This shaft carries the rear wheels and gears of a 40 g toy robot, turning at 186 rpm in plain 1.6 mm holes in plastic. Along it, from the robot's middle with the left positive (mm), a driven wheel sits from −10.5 to −7.65 and a gear with its hub from −2.7 to 2.1, followed by a pinion up to 3.7, all with 1.45 mm bores that must grip; a loose wheel with a 1.6 mm bore runs from 7.65 to 10.5. The gear needs a fixed stop on its right, where a bearing boss ends at −3.7, and nothing may stand out beyond the wheels. Stall torque is 2.4 mN·m, and the yearly quantity is 200,000.

Strength is no issue: 2.4 mN·m on a 1.5 mm shaft gives about 4 MPa. What decides the form is a cheap stop for the gear at 200,000 a year.

Turning the stop from 2.8 mm bar would waste most of the metal. I upset a collar on 1.5 mm wire instead, 2.8 mm across and 0.9 mm thick. It uses 3.1 mm of wire, about two diameters, short enough to head without buckling. C10C is soft enough for that.

The collar lies from −3.6 to −2.7. The gear is pressed against it from the left, and on the other side it stays 0.1 mm clear of the bearing boss, so it also limits the shaft's end play. The shaft is 21 mm long and ends flush with both wheels. Chamfers of 0.2 mm lead it into its bores, and knurls make the pressed pieces grip.

The model, in CadQuery:

```python
"""Axle."""

import cadquery as cq

WHEEL_X = 9.2
TYRE_W = 2.6
AXLE_D = 1.5
AXLE_COLLAR_D = 2.8
AXLE_COLLAR_T = 0.9
AXLE_GEAR_X = -2.7

# knurled under the driven wheel and the gears, drawn plain, simplified; the gears go on over the idler wheel's smooth end
axle = (
    cq.Workplane("XY")
    .cylinder(2 * WHEEL_X + TYRE_W, AXLE_D / 2)
    .edges("%CIRCLE")
    .chamfer(0.2)
)
collar = (
    cq.Workplane("XY")
    .workplane(offset=AXLE_GEAR_X - AXLE_COLLAR_T)
    .circle(AXLE_COLLAR_D / 2)
    .extrude(AXLE_COLLAR_T)
)

result = axle.union(collar)
```
